- Keeps a golf trolley's motor controller dry on the tail deck.
- Datum: middle of the board's underside; x rearward, z up, mm.
- Board: 66 x 152 x 1.6 (x, y), 2.9 mm screws at x −26.5, y ±51.5 and x 26.5, y ±69.5. Its plugs reach forward to x −51.
- Lead glands in the front, z 6.5: M16 at y 0 and −33; M12 at y −66, 33 and 66. Their nuts are inside.
- Deck: two 4.2 mm screws at x 0, y ±91, seat z −9; four rests at the same height, at x −60, y ±60 and at x 22, y ±19.
- Lid: underside at z 21.5, four 2.9 mm screws. Its foam gasket is 5 wide, 3 thick, and should be squeezed to 2. The lid's skirt hangs close round the box's rim, down to z 18.
- Room: x −90 to 45; y ±94 ahead of x −56, ±102 behind. In it stand the shell's two posts (x over 31, y ±84 to ±98), the axle beam (ahead of x −85, above z 18) and the ends of its bolts (x −80 to −68, y beyond ±85).
- Rain, splashed mud; the board gives off 5 W.
- One per trolley, 2,000 a year.

Water gets in where holes are, so this is a plain ABS tub with no opening but the five glands. The board stands on four blind bosses. The deck's screws pass through ears outside the walls, and the lid's screws go into four columns outside the gasket.

The columns stand 2 mm above the rim. The lid lands on them, which squeezes the 3 mm foam to 2 mm however hard the screws are turned.

Inside, the box is 101 x 156 mm. It reaches well ahead of the board, so that plugs and gland nuts have room and a plug can be fitted after its lead is threaded. Walls are 2 mm at the rim and, with slight draft, about 2.6 mm at the floor, and the mould opens upward. One slide forms all the gland holes, each with a flat seat parallel to the wall's drafted inner face, so that gland and nut clamp evenly.

A rib 4 mm wide ties each lid column to the wall. Beside a 1.6 mm rib, the gap between column and wall would narrow to 0.35 mm at the floor. That would leave the mould a knife edge of steel, which would soon chip. The 4 mm ribs leave it 1 mm. Behind so wide a rib the wall may sink a little on its inner face, where nothing seats.

CAD program (CadQuery, mm):

```python
"""Controller box. A tub with no opening but the glands'. The board stands on four blind bosses."""

import math
import cadquery as cq


def tan(angle):
    return math.tan(math.radians(angle))


DRAFT = 0.6  # on walls, ribs and bosses
WALL_DRAFT = 1.5  # on the ears
PILOT = {2.9: 2.2, 3.5: 2.9, 4.2: 3.4, 4.8: 3.95}  # holes that thread-forming screws cut into
CLEAR = {2.9: 3.2, 3.5: 3.9, 4: 4.5, 4.2: 4.6, 4.8: 5.3, 5: 5.5, 6: 6.6}
SIDES = (-1, 1)  # left, right
BOX_SEAT, BOX_EAR = 99, 4.5
BOX_SCREWS = [(0, s * 91) for s in SIDES]
BOARD_Z = 108
BOARD_HOLES = [(x, s * y) for x, y in ((-26.5, 51.5), (26.5, 69.5)) for s in SIDES]
BOX_ROOM = (-67, 34, -78, 78)
BOX_WALL = 2
BOX_RIM = 19.5
BOX_COLUMNS = [(x, s * 49.5) for x in (BOX_ROOM[0] - 6, BOX_ROOM[1] + 6) for s in SIDES]  # the lid's screws stand outside the gasket
BOX_SQUEEZED = 2
BOX_LID_Z, GLAND_Z = BOX_RIM + BOX_SQUEEZED, 6.5
POWER_PORTS, SENSOR_PORTS, SWITCH_PORT = (0, -66, 66), (-39, -27), 33  # battery, left and right motor; along the front edge
TWIN_GLANDS, SINGLE_GLANDS = (POWER_PORTS[0], sum(SENSOR_PORTS) / 2), (*POWER_PORTS[1:], SWITCH_PORT)
GLAND = {12: (15, 21, 18), 16: (19, 23, 22)}


def rectangle(width, length, r=0):
    sketch = cq.Sketch().rect(width, length)
    return sketch.vertices().fillet(r).reset() if r else sketch


def block(x0, x1, y0, y1, z0, z1, r=0, draft=0):
    """A block that has its sizes at z0 and narrows toward z1 (or widens, if the draft is negative)."""
    by = abs(z1 - z0) * tan(draft)
    near = rectangle(x1 - x0, y1 - y0, r)
    far = rectangle(x1 - x0 - 2 * by, y1 - y0 - 2 * by, r - by if r else 0)
    return (
        cq.Workplane("XY")
        .placeSketch(near, far.moved(cq.Location(cq.Vector(0, 0, z1 - z0))))
        .loft(ruled=True)
        .translate(((x0 + x1) / 2, (y0 + y1) / 2, z0))
    )


def rib(x0, x1, y0, y1, tip, root):
    """A wall with its sizes at the tip, growing toward its root."""
    return block(x0, x1, y0, y1, tip, root, draft=-DRAFT)


def pegs(points, z0, z1, d, draft):
    """Rounds of diameter d at z0 that narrow toward z1."""
    height = abs(z1 - z0)
    cone = cq.Solid.makeCone(
        d / 2, d / 2 - height * tan(draft), height, cq.Vector(0, 0, z0), cq.Vector(0, 0, z1 - z0)
    )
    return cq.Workplane("XY").pushPoints(points).eachpoint(lambda loc: cone.moved(loc))


def cored(points, mouth, end, d):
    """Deep holes, tapered for their core pins."""
    return pegs(points, mouth, end, d + 0.15, DRAFT)


def bosses(points, tip, root, d):
    """Screw bosses."""
    return pegs(points, tip, root, d, -DRAFT)


def drilled(points, z0, z1, d):
    """Straight holes."""
    return cq.Workplane("XY", origin=(0, 0, z0)).pushPoints(points).circle(d / 2).extrude(z1 - z0)


floor = BOX_SEAT - BOARD_Z
x0, x1, y0, y1 = BOX_ROOM

box = block(x0 - BOX_WALL, x1 + BOX_WALL, y0 - BOX_WALL, y1 + BOX_WALL, BOX_RIM, floor, 1.5 + BOX_WALL, -DRAFT)
box = box.union(block(-7, 7, BOX_SCREWS[0][1] - 6, BOX_SCREWS[1][1] + 6, floor, floor + 3, 4, WALL_DRAFT))

# The ribs are wide, so that the mould keeps 1 mm of steel between column and wall
for _, y in BOX_COLUMNS[:2]:
    box = box.union(rib(BOX_COLUMNS[0][0], BOX_COLUMNS[-1][0], y - 2, y + 2, BOX_RIM - 2, floor))
box = box.union(bosses(BOX_COLUMNS, BOX_LID_Z, floor, 6.4))

box = box.cut(block(*BOX_ROOM, BOX_RIM, floor + BOX_WALL, 1.5, DRAFT))

box = box.union(bosses(BOARD_HOLES, 0, floor + 1, 6.4))
box = box.union(bosses(BOX_SCREWS, floor + BOX_EAR, floor + 1, 9))

box = box.cut(drilled(BOARD_HOLES, 1, floor + BOX_WALL, PILOT[2.9]))
box = box.cut(cored(BOX_COLUMNS, BOX_LID_Z, BOX_LID_Z - 9, PILOT[2.9]))
box = box.cut(cored(BOX_COLUMNS, floor - 1, BOX_LID_Z - 12, 3.6))
box = box.cut(drilled(BOX_SCREWS, floor - 1, floor + BOX_EAR, CLEAR[4.2]))

# What the mould's slide forms: a hole and a flat seat for each gland.
# The seats are parallel to the front wall's leaning inner face
outside = (
    cq.Workplane("XY")
    .box(50, 200, 100, centered=(False, True, True))
    .translate((-BOX_WALL - 50, 0, 0))
    .rotate((0, 0, 0), (0, 1, 0), -DRAFT)
    .translate((BOX_ROOM[0], 0, BOX_RIM))
)
for thread, places in ((16, TWIN_GLANDS), (12, SINGLE_GLANDS)):
    points = [(y, 0) for y in places]
    holes = (
        cq.Workplane("YZ", origin=(BOX_ROOM[0] + 0.5, 0, GLAND_Z))
        .pushPoints(points)
        .circle((thread + 0.2) / 2)
        .extrude(-20)
    )
    seats = (
        cq.Workplane("YZ", origin=(BOX_ROOM[0], 0, GLAND_Z))
        .pushPoints(points)
        .circle(GLAND[thread][0] * 1.18 / 2)
        .extrude(-20)
        .intersect(outside)
    )
    box = box.cut(holes).cut(seats)

result = box
```
